- The visible outer skin of an oven door; it hides the rough casting, its screws and its sides.
- Datum: the casting's inner face and the door's centre. Heights run outwards.
- Casting: 334 square at most. Two bosses end at 47 high, at 138 above and below the centre, each with an M8 stud. Nothing else is higher than 46.8.
- A block is tightened on each stud over a ring, 14 outside, that presses on this part. Each passes 2 kN inwards when the door is clamped.
- Window: 200 square with 6 mm corners.
- The door shuts into an opening 364 square.
- A bar frame crosses in front, its near face 60.9 high. The door must swivel 3° each way before this part touches it.
- Hands meet its edges; hot, wiped with alcohol.
- 400 a year.

A skin with no stiffness to supply can be thin: 0.91 mm DC01 steel, laser cut, bent on four sides and powder coated. At 340 square it clears the casting by about 2 mm on each side and the case opening by 12.

The skirts are 40 deep and end about 8 mm above the casting's inner face, so all but that strip of the sides is hidden. They meet at the corners with a gap of 0.78 between the broken edges, closed enough to need no weld. Above them each corner has an open bend relief, 2.3 square and 2.7 high. Its edges are short, but hands meet them, and left square they would miss the brief: they too are broken by 0.3, before coating.

Two 9 mm holes slip over the studs, and the tightened blocks hold the cover without further screws. The clamp force passes through it there: 2,000 N on the ring's 90 mm² is 22 MPa, which the sheet bears easily.

The outer face lies 13 mm behind the bar frame, so the door swivels about 4.3° before its edge touches. Long edges, window, skirt corners and bend reliefs are broken by 0.3.

CAD program (CadQuery, mm):

```python
"""Door cover. Its outer face is at z = 0, 47.91 above the casting's inner face; z runs outwards and y up."""

import cadquery as cq

SEAM = 0.5
EDGE_BREAK, SHORT_EDGE = 0.3, 50  # the edges of the stud holes are shorter, and stay square under the rings
M8_CLEAR = 9
DOOR_W, DOOR_SKIRT, COVER_T, WINDOW, WINDOW_R = 340, 40, 0.91, 200, 6
YOKE_T = 9.525
YOKE_HALF = 157
THRUST_GAP = 1.5  # between each block and the bar frame
LUG_T = 15.875
LUG_Z = YOKE_HALF - YOKE_T - THRUST_GAP - LUG_T / 2
LUGS = [(0, -LUG_Z), (0, LUG_Z)]


def folded(half, depth, t):
    """Section of a sheet bent down at both sides, with an inner bend radius of its thickness."""
    return (
        cq.Workplane("XZ")
        .moveTo(-half, -depth)
        .lineTo(-half, -2 * t)
        .tangentArcPoint((-half + 2 * t, 0), relative=False)
        .lineTo(half - 2 * t, 0)
        .tangentArcPoint((half, -2 * t), relative=False)
        .lineTo(half, -depth)
        .lineTo(half - t, -depth)
        .lineTo(half - t, -2 * t)
        .tangentArcPoint((half - 2 * t, -t), relative=False)
        .lineTo(-half + 2 * t, -t)
        .tangentArcPoint((-half + t, -2 * t), relative=False)
        .lineTo(-half + t, -depth)
        .close()
    )


edge = EDGE_BREAK

mid = (DOOR_W - COVER_T) / 2
channel = folded(DOOR_W / 2, DOOR_SKIRT, COVER_T).extrude(DOOR_W / 2 - 2 * COVER_T - SEAM, both=True)
skirts = (  # the skirts close at the corners
    cq.Workplane("XY", origin=(0, 0, -DOOR_SKIRT))
    .polarArray(mid, 0, 360, 4)
    .rect(COVER_T, DOOR_W - 2 * COVER_T - SEAM)
    .extrude(DOOR_SKIRT - 3 * COVER_T)
)
window = cq.Workplane("XY").rect(WINDOW, WINDOW).extrude(-COVER_T).edges("|Z").fillet(WINDOW_R)
holes = cq.Workplane("XY").pushPoints(LUGS).circle(M8_CLEAR / 2).extrude(-COVER_T)
cover = (
    channel
    .union(channel.rotate((0, 0, 0), (0, 0, 1), 90))
    .union(skirts)
    .cut(window)
    .cut(holes)
)

# the long cut edges, those of the skirts' ends at the corners, and those of the bend reliefs above them, broken on both faces
reach = WINDOW / 2 + 1
rim = cover.faces("<Z").edges().filter(lambda e: e.Length() > SHORT_EDGE)
opening = cover.edges(
    cq.selectors.BoxSelector((-reach, -reach, -2 * COVER_T), (reach, reach, COVER_T))
).filter(lambda e: e.Length() > SHORT_EDGE)
corners = cover.edges("|Z").filter(lambda e: e.Length() > DOOR_SKIRT / 2)
# the bends' arcs, which take along the straight edges that run on from them, and the skirts' ledges; edges across the sheet are shorter
reliefs = cover.edges().filter(lambda e: COVER_T + SEAM / 4 < e.Length() < 4 * COVER_T)

result = cover.newObject(rim.vals() + opening.vals() + corners.vals() + reliefs.vals()).chamfer(edge)
```
